- Job: cover a rover's wheel nut against dirt and snagging, and come off by hand tool whenever the wheel is changed.
- Datum: the wheel's flat outer face, 26 mm across.
- On it stands a round seat, 13.5 mm across and 1.6 mm high. A steel washer lies on that, 16 mm across and 1.6 mm thick. Only the washer's free edge offers a hold.
- Above it is an M8 locknut, 13 mm across flats, up to 12.4 mm. The stud's end is 8 mm thick and reaches 14 mm.
- Room: 20 mm outward from the datum, as the rover's width is limited.
- The wheel turns both ways, on grass and gravel, in dry weather. Nothing else loads the cap.
- Needed: six a year.

The cap has to snap under a steel washer, again and again, so it needs a tough plastic and real springs. PA12, sintered, gives both, and forms the hooks without tooling.

A closed ring would be too stiff to open over the washer. Three separate fingers do the gripping, inside a plain skirt of 21 mm diameter. Each is 0.9 mm thick and hangs free for 5.8 mm. Its barb reaches 0.45 mm under the washer's edge, with a 30° lead-in and a 45° release. The finger is curved like the skirt, so its inner corners lie 0.62 mm from its neutral axis, more than half its thickness. At the barb, 4.85 mm from the root, snapping strains them by 3 x 0.62 x 0.45 / 4.85² = 3.6%. The skirt stands 0.6 mm behind the finger, so it can't be bent much further. Sintered PA12 stretches by over 10% along its layers before it breaks, but across them it can break at about 4%. So the cap must be built lying on its side, with the fingers along the layers.

A dome of 20 mm diameter with a 1 mm wall closes the cap. It is 17 mm high, and 16 mm inside, which clears the stud by 2 mm on the axis and by at least 0.9 mm at the stud's rim, where the dome curves down.

A notch in the skirt, 4 x 1.2 mm, lies between two fingers and takes a screwdriver.

The part in CadQuery (millimetres):

```python
"""Hub cap."""

import math
import cadquery as cq

WASHERS = {"Washer M3": (7, 3.2, 0.5), "Washer M4": (9, 4.3, 0.8), "Large washer M4": (12, 4.3, 1.6), "Washer M6": (12, 6.4, 1.6), "Washer M8": (16, 8.4, 1.6)}
CAP_D, CAP_L, CAP_SKIRT, DOME_D, CAP_WALL, SKIRT_WALL = 21, 17, 7, 20, 1, 0.9
SEAT_H = 1.6
BARB = 0.45
BARB_W = 4
FINGER_T, FINGER_GAP, PRY_NOTCH = 0.9, 0.6, (4, 1.2)  # three fingers inside the skirt carry the barbs

skirt, dome, edge = CAP_D / 2 - SKIRT_WALL, DOME_D / 2 - CAP_WALL, WASHERS["Washer M8"][0] / 2
back, root = skirt - FINGER_GAP, CAP_SKIRT - CAP_WALL
diag = math.sqrt(0.5)
cap = (
    cq.Workplane("XZ")
    .polyline([(dome, CAP_SKIRT), (back - FINGER_T, CAP_SKIRT), (back - FINGER_T, root), (skirt, root), (skirt, 0), (CAP_D / 2, 0), (CAP_D / 2, CAP_SKIRT), (DOME_D / 2, CAP_SKIRT)])
    .threePointArc((DOME_D / 2 * diag, CAP_SKIRT + DOME_D / 2 * diag), (0, CAP_L))
    .lineTo(0, CAP_L - CAP_WALL)
    .threePointArc((dome * diag, CAP_SKIRT + dome * diag), (dome, CAP_SKIRT))
    .close()
    .revolve(360, (0, 0), (0, 1))
)

# spring fingers; their barbs have a 30 degree lead-in and a 45 degree release
finger = (
    cq.Workplane("XZ")
    .polyline([(back - FINGER_T, 0.2), (back, 0.2), (back, root), (back - FINGER_T, root), (back - FINGER_T, SEAT_H + 0.1), (edge - BARB, SEAT_H - BARB)])
    .close()
    .revolve(round(math.degrees(BARB_W / edge)), (0, 0), (0, 1))
)
for k in range(3):
    cap = cap.union(finger.rotate((0, 0, 0), (0, 0, 1), 120 * k))

# notch for a screwdriver, between two fingers
notch = (
    cq.Workplane("XY")
    .box(PRY_NOTCH[0], 3 * SKIRT_WALL, PRY_NOTCH[1], centered=(True, True, False))
    .translate((0, CAP_D / 2, 0))
)
cap = cap.cut(notch)

result = cap
```
